A camera looks out through the front of a snow robot's sensor housing. The gap round its lens must be closed against blown snow. The datum is the lens axis and the flat inner face of the housing front.

- The lens barrel is 66 mm in diameter where it passes the housing. From 6 mm behind the inner face it narrows to 60 mm.
- The hole in the housing is 67 mm. The flat face round it is 78 mm high.
- The camera is slid in from behind after the seal is in place, and comes out again for service.
- Camera and housing stand on the same base but may sit up to half a millimetre off centre.
- −30 to +40 °C, no pressure of water.
- Two a year.

There is only half a millimetre between barrel and hole, and it may vanish on one side, so a seal inside the hole would not work. I put a flat ring behind the hole instead and let it grip the barrel.

Closed-cell foam is soft enough to follow an off-centre lens without pushing the camera, and it does not soak up meltwater. The bore is 63 mm, so the 66 mm barrel presses it out by 1.5 mm all round, more than the half millimetre of error.

The outside is 76 mm, which stays within the 78 mm face and leaves a 4.5 mm band to stick down. The foam is self-adhesive, so it stays put when the camera slides in and out. It is 5 mm thick: as much grip as possible, while still ending 1 mm before the barrel narrows. It is laser-cut from sheet.

CAD program (CadQuery, mm):

```python
"""Lens seal."""

import cadquery as cq

LENS_SEAL = (63, 76, 5)


def ring(bore, d, high, z=0):
    return cq.Workplane("XY", origin=(0, 0, z)).circle(d / 2).circle(bore / 2).extrude(high)


result = ring(*LENS_SEAL)
```
